On a drone's landing gear, a horizontal brace keeps two splayed legs from spreading. This fitting joins one end of the brace to a leg. The datum is the point where the two axes cross.

- Leg: 20 mm tube with a 1 mm wall, running straight through, 20° from upright. It bends hard at this point (32 N m in a hard landing) and may not be drilled.
- Brace: 16 mm tube with a 1 mm wall, so 70° from the leg. It ends 18 mm from the datum and has a 4.1 mm cross hole 10 mm from its end, square to the plane of both tubes.
- The brace pulls with up to 250 N. About 86 N of that acts along the leg, and the fitting must not slide.
- The height on the leg is set at assembly.
- Outdoors, with mud and dew. 200 a year.

The leg has to stay whole, so the fitting grips it by friction, while the brace can be pinned. One slit, 1.2 mm wide, runs through the branch and one side of the leg's collar. An M4 bolt in the neck between the tubes, 14.5 mm from the datum, closes the collar. A second, at 28 mm, passes through the brace's hole.

The collar is 38 mm long and 26 mm across, with a 20 mm bore. Its length steadies the joint against the pull and gives the pinch a long grip. The branch has a 16.3 mm bore, so the brace slides in freely, and holds its last 20 mm.

Bosses 10 mm across give the bolts flat seats. At the pin, 250 N bears on two nylon walls of 3.35 mm with about 9 MPa, modest for PA12. Powder printing makes the slanted bores and the slit in one piece, and 200 a year would not repay a mould with slanted cores.

The part in build123d (millimetres):

```python
"""Brace tee. The origin is the datum. It is built along the leg: z runs up the leg, and the branch for the level brace leaves toward -y, rising by 20 degrees."""

from math import cos, radians, sin
from build123d import *

M4_FREE = 4.5
LEG_D = 20
BRACE_D = 16
SPLAY = 20
BRACE_START = 18
END_HOLE, PINCH_BACK = 10, 3.5  # from a tube's end to its cross bolt, and back to the tee's pinch bolt
FITTING_WALL = 2.5
FITTING_PLAY = 0.3
TEE_SLIT = 1.2
TEE_GRIP = 20
BRACE_TEE_LONG = 38
ADD, CUT = Mode.ADD, Mode.SUBTRACT
UPWARD = (Align.CENTER, Align.CENTER, Align.MIN)


def disc(d, z0, z1, at=((0, 0),), mode=ADD, on=Plane.XY):
    """A round boss, or with CUT a hole, at each point of a plane."""
    with Locations(*[on.location * Pos(x, y, z0) for x, y in at]):
        Cylinder(d / 2, z1 - z0, align=UPWARD, mode=mode)


def slab(size, z0, z1, at=((0, 0),), corner=0, mode=ADD, on=Plane.XY):
    """A rectangular pad, or with CUT a pocket, at each point of a plane."""
    with BuildSketch(on.offset(z0)) as outline:
        with Locations(*at):
            RectangleRounded(*size, corner) if corner else Rectangle(*size)
    extrude(outline.sketch, z1 - z0, dir=on.z_dir, mode=mode)


def tee_branch(lean):
    return Plane((0, 0, 0), x_dir=(1, 0, 0), z_dir=(0, -cos(radians(lean)), sin(radians(lean))))


def tee_grip(branch_d):
    return branch_d + 2 * FITTING_WALL + 2


def tee_bolts(start, lean):
    """The pinch bolt, in the neck between the two tubes, and the cross bolt."""
    return [Plane(tee_branch(lean).z_dir * (start + by), z_dir=(1, 0, 0)) for by in (-PINCH_BACK, END_HOLE)]


through_d = LEG_D
length = BRACE_TEE_LONG
branch_d = BRACE_D
start = BRACE_START
lean = SPLAY

branch, bolts = tee_branch(lean), tee_bolts(start, lean)
with BuildPart() as fitting:
    disc(through_d + 2 * FITTING_WALL + 1, -length / 2, length / 2)
    chamfer(fitting.edges().filter_by(GeomType.CIRCLE), 0.6)
    disc(branch_d + 2 * FITTING_WALL, 0, start + TEE_GRIP, on=branch)
    for bolt in bolts:
        disc(10, -tee_grip(branch_d) / 2, tee_grip(branch_d) / 2, on=bolt)
        disc(M4_FREE, -length, length, mode=CUT, on=bolt)
    disc(through_d, -length, length, mode=CUT)
    disc(branch_d + FITTING_PLAY, start, start + TEE_GRIP, mode=CUT, on=branch)
    slab((TEE_SLIT, 2 * length), -length, length, [(0, -length)], mode=CUT)

result = fitting.part
```
